A robotic mower's boards and lift stand in a sealed tub, and this part closes it. It lies under the outer skin, out of the sun. Millimetres: x across, y rearward, z up.
- Rim at z 150: 270 wide, y −400 to 98, corner radii 20 front and 40 rear. Outside it, a 4 mm sponge cord in a groove 2.8 deep.
- 4.2 mm screws at (±66, −410.5), (±145.5, −335/−245/−155/−60/54), (±46, 108.5).
- Clear two posts, 24 across, at (±72, −140) up to z 255; gears to z 218 at y −92; plugs to z 180 at the rear.
- Ceiling: z 246 at y 0, rising 8.5° rearward; 38 lower behind y 34 (behind y 62 within x ±66), where the skin lies over the lid; z 265 within 25 of the posts.
- Carry a camera at (±30, −372, 183), skin at (±95, 48, 213.5), and an antenna from below at (±25, −22, 225).
- 16 mm grommets at (62, −368) and (0, 38); M12 vent at (−50, 70).
- Proof against hose jets.

The part must be tight, light and close-fitting over tall contents. Shaded from the sun, it can be ABS, injection moulded in a straight pull with a 3.5 mm wall.

The roof follows its contents. A hood runs parallel to the sloping ceiling, about 5 mm under it, and clears the gears. The front deck drops to z 178, under the camera's seats. The rear deck is at z 192, so its underside is 8.5 mm above the plugs.

Raising the whole hood for the two posts would break through the ceiling. Each post gets a dome instead, 34 mm across at its top and closed inside at z 257, 2 mm over the post.

A flat 3 mm flange lands on the rim and squeezes the cord from 4 to 2.8 mm, or 30%. A 3 mm spigot inside it finds the tub before the screws go in. The sides lean 3° and the domes 5°, so everything leaves the mould upward. Three cross ribs stiffen the hood.

CAD program (build123d, mm):

```python
"""Lid."""

import functools
import math
from build123d import *

WALL = 3  # mouldings
DRAFT = 1
FINE_DRAFT = 0.6  # ribs, bosses and bores
SIDES = (1, -1)
HOUSING_SCREW = (4.2, 16, 3.35, 9, 4.8)
BOARD_SCREW = (2.9, 9.5, 2.3, 6.5, 3.4)
SEAM_Z, SEAM_TILT = 211, 8.5
CAMERA_SEAT = (30, -372, 183)  # x, y, z of the two bosses on the lid
FENDER_SCREW, FENDER_SEAT = (95, 48), (213.5, 219.5)  # x, y of the skin's screws, and z of the skin's lower and upper face there
HULL = 3.5  # wall of tub and lid
HULL_R = HULL / 2  # their inside corners; the outside ones have one wall more
TUB_HALF, TUB_FRONT, TUB_REAR, TUB_RS = 135, -400, 98, (20, 40)
RIM_Z = 150
GROOVE_W = 5.4
RIM_LIP = 1.8
LUG_OUT = 10.5
LID_SCREWS = ((66, TUB_FRONT - LUG_OUT), *((TUB_HALF + LUG_OUT, y) for y in (-335, -245, -155, -60, 54)), (46, TUB_REAR + LUG_OUT))
LID_FRONT_Z, LID_HOOD_H, LID_REAR_Z, LID_STEPS = 178, 30, 192, (-345, -335, 10, 22)
LID_DOME = (34, 260.5, 5)  # over each post: diameter, top, draft
CAMERA_GROMMET, KEYPAD_GROMMET, VENT, VENT_D = (62, -368), (0, 38), (-50, 70), 12
HULL_HOLE = 16
ANTENNA_Y = -22
ANTENNA_Z = 225
ANTENNA_PITCH = 50
ROD_X = 72
ROD_Y = -140


def lean(height, angle=DRAFT):
    return abs(height) * math.tan(math.radians(angle))


def both(points):
    """Each place, and its twin on the other side."""
    return [(side * x, *rest) for x, *rest in points for side in SIDES]


def around(half):
    """A closed outline from its right half."""
    return [*half, *((-x, *rest) for x, *rest in reversed(half))]


def polar(r, angle, centre=(0, 0)):
    return centre[0] + r * math.cos(math.radians(angle)), centre[1] + r * math.sin(math.radians(angle))


def outline(corners, z=0.0, inset=0.0):
    """A closed wire through corners (x, y, radius), counter-clockwise, moved inward by inset."""
    points, runs = [Vector(c[0], c[1], z) for c in corners], []
    for k, corner in enumerate(corners):
        a, b = (points[k] - points[k - 1]).normalized(), (points[(k + 1) % len(points)] - points[k]).normalized()
        turn = math.atan2(a.cross(b).Z, a.dot(b))
        inward = Vector(0, 0, 1).cross(a + b).normalized()
        tip = points[k] + inward * (inset / math.cos(turn / 2))
        radius = max(corner[2] - inset * math.copysign(1, turn), 0.3) if len(corner) > 2 and corner[2] else 0
        reach, bulge = radius * math.tan(abs(turn) / 2), math.copysign(radius / math.cos(turn / 2) - radius, turn)
        runs.append((tip - a * reach, tip + inward * bulge, tip + b * reach) if radius else (tip,))
    edges = []
    for run, following in zip(runs, runs[1:] + runs[:1]):
        if len(run) > 1:
            edges.append(Edge.make_three_point_arc(*run))
        edges.append(Edge.make_line(run[-1], following[0]))
    return Wire(edges)


def oblong(w, l, r=0, x=0, y=0):
    """Corners of a rectangle about (x, y)."""
    return around([(w / 2, y - l / 2, r), (w / 2, y + l / 2, r)]) if not x else [(x + a, b, c) for a, b, c in oblong(w, l, r, 0, y)]


def drafted(corners, root, tip, inset=0.0, angle=DRAFT):
    """A prism that has this outline at its root and narrows toward its tip."""
    return Solid.make_loft([outline(corners, root, inset), outline(corners, tip, inset + math.copysign(lean(tip - root, angle), angle))], ruled=True)


def peg(at, root, tip, d, angle=FINE_DRAFT):
    """A round boss or core pin: d across at its tip, wider at its root."""
    plane = Plane((at[0], at[1], root), x_dir=(1, 0, 0), z_dir=(0, 0, math.copysign(1, tip - root)))
    return Solid.make_cone(d / 2 + lean(tip - root, angle), d / 2, abs(tip - root), plane) if angle else Solid.make_cylinder(d / 2, abs(tip - root), plane)


def pin(at, z0, z1, d):
    return peg(at, z0, z1, d, 0)


def pilot(at, mouth, bottom, screw):
    """The cored hole for a thread-forming screw: the pilot size at its mouth, with half a degree of draft."""
    return peg(at, mouth, bottom, screw[2] - 2 * lean(bottom - mouth, 0.55), 0.55)


def rib(a, b, root, tip, t=1.6, angle=FINE_DRAFT):
    """A drafted rib from a to b, t thick at its tip."""
    length, way = math.dist(a, b), math.degrees(math.atan2(b[1] - a[1], b[0] - a[0]))
    return Location(((a[0] + b[0]) / 2, (a[1] + b[1]) / 2, 0), (0, 0, way)) * drafted(oblong(length, t), tip, root, angle=-angle)


def creases(body):
    """The edges at which two of its faces meet at an angle."""
    normals = {}
    for face in body.faces():
        for edge in face.edges():
            normals.setdefault(edge, []).append(face.normal_at(edge @ 0.5))
    return [edge for edge, pair in normals.items() if pair[0].get_angle(pair[-1]) > 15]


def blended(body, radius, *others):
    """The body joined to the others, with a radius along each root."""
    joined = body.fuse(*others).solid()
    return joined.fillet(radius, [edge for edge in creases(joined) if all(shape.distance_to(edge @ 0.5) < 0.01 for shape in (body, Compound(others)))])


FLANK = Plane.YZ  # its x runs to the rear, its y up, and its z across, along the lid's +x


def tub_corners():
    return around([(TUB_HALF, TUB_FRONT, TUB_RS[0]), (TUB_HALF, TUB_REAR, TUB_RS[1])])


def hood_z(y):
    return SEAM_Z + y * math.tan(math.radians(SEAM_TILT)) + LID_HOOD_H / math.cos(math.radians(SEAM_TILT))


@functools.cache
def lid_form(wall=0.0):
    """The lid's outer body, or the room inside it: a low deck at each end, a hood over the lift, and a dome over each post."""
    a, b, c, d = LID_STEPS
    side = [(TUB_FRONT - 10, 100), (TUB_REAR + 10, 100), (TUB_REAR + 10, LID_REAR_Z), (d, LID_REAR_Z, 5), (c, hood_z(c), 8), (b, hood_z(b), 8),
        (a, LID_FRONT_Z, 5), (TUB_FRONT - 10, LID_FRONT_Z)]
    body = drafted(tub_corners(), RIM_Z - 5 * bool(wall), 250, HULL + 0.3 + wall, 3)
    d, top, draft = LID_DOME
    domes = [peg(at, LID_REAR_Z, top - wall, d - 1.85 * wall, draft) for at in both([(ROD_X, ROD_Y)])]
    form = blended((body & FLANK * drafted(side, -200, 200, wall, angle=0)).solid(), HULL_R + wall, *domes)
    return form.fillet(HULL_R + HULL - wall, [edge for edge in creases(form) if edge.center().Z > RIM_Z + 1])


def rim_plate(z0, z1):
    """The flange round the tub's rim with its screw lugs; the lid has the same."""
    lugs = [drafted(oblong(HOUSING_SCREW[3] + 2, 2 * LUG_OUT + 11, 5.4, x, y + math.copysign(LUG_OUT, -y)) if abs(x) < TUB_HALF else oblong(2 * LUG_OUT + 11,
        HOUSING_SCREW[3] + 2, 5.4, x - math.copysign(LUG_OUT, x), y), z0, z1, angle=0) for x, y in both(LID_SCREWS)]
    return drafted(tub_corners(), z0, z1, -GROOVE_W - RIM_LIP, angle=0).fuse(*lugs)


seat_x, seat_y, seat_z = CAMERA_SEAT
antenna = both([(ANTENNA_PITCH / 2, ANTENNA_Y)])
with BuildPart() as lid:
    add([lid_form(), rim_plate(RIM_Z, RIM_Z + WALL)])
    fillet(lid.faces().filter_by(Plane.XY).filter_by_position(Axis.Z, RIM_Z + 1, RIM_Z + WALL + 1)[0].inner_wires()[0].edges(), HULL_R)
    add(drafted(tub_corners(), RIM_Z, RIM_Z - 3, HULL + 0.3, 5))  # the spigot that finds the tub
    add([peg(at, LID_REAR_Z - 1, FENDER_SEAT[0], HOUSING_SCREW[3]) for at in both([FENDER_SCREW])])
    add([rib(polar(9, a, at), polar(-9, a, at), LID_REAR_Z - 1, FENDER_SEAT[0] - 6) for at in both([FENDER_SCREW]) for a in (0, 90)])
    add([peg(at, LID_FRONT_Z - 1, seat_z, HOUSING_SCREW[3] + 1) for at in both([(seat_x, seat_y)])])
    add([rib((x, seat_y - 12), (x, seat_y + 8), LID_FRONT_Z - 1, seat_z, 2) for x in (-seat_x, seat_x)])
    add(lid_form(HULL), mode=Mode.SUBTRACT)
    inside = [peg(at, LID_FRONT_Z - 1, seat_z - 17, HOUSING_SCREW[3]) for at in both([(seat_x, seat_y)])]
    inside += [peg(at, 250, ANTENNA_Z, BOARD_SCREW[3]) for at in antenna]
    inside += [rib((-TUB_HALF, y), (TUB_HALF, y), hood_z(y) + 2, hood_z(y) - 12) for y in (-305, -255, -60)]
    add([solid & lid_form(WALL / 2) for solid in inside])
    holes = [pin(at, RIM_Z, RIM_Z + WALL, HOUSING_SCREW[4]) for at in both(LID_SCREWS)]
    holes += [pilot(at, seat_z, seat_z - 15, HOUSING_SCREW) for at in both([(seat_x, seat_y)])]
    holes += [pilot(at, FENDER_SEAT[0], LID_REAR_Z, HOUSING_SCREW) for at in both([FENDER_SCREW])]
    holes += [pilot(at, ANTENNA_Z, ANTENNA_Z + 9.5, BOARD_SCREW) for at in antenna]
    holes += [pin(at, z - HULL, z, d)
        for at, z, d in ((CAMERA_GROMMET, LID_FRONT_Z, HULL_HOLE), (KEYPAD_GROMMET, LID_REAR_Z, HULL_HOLE), (VENT, LID_REAR_Z, VENT_D))]
    add(holes, mode=Mode.SUBTRACT)

result = lid.part
```
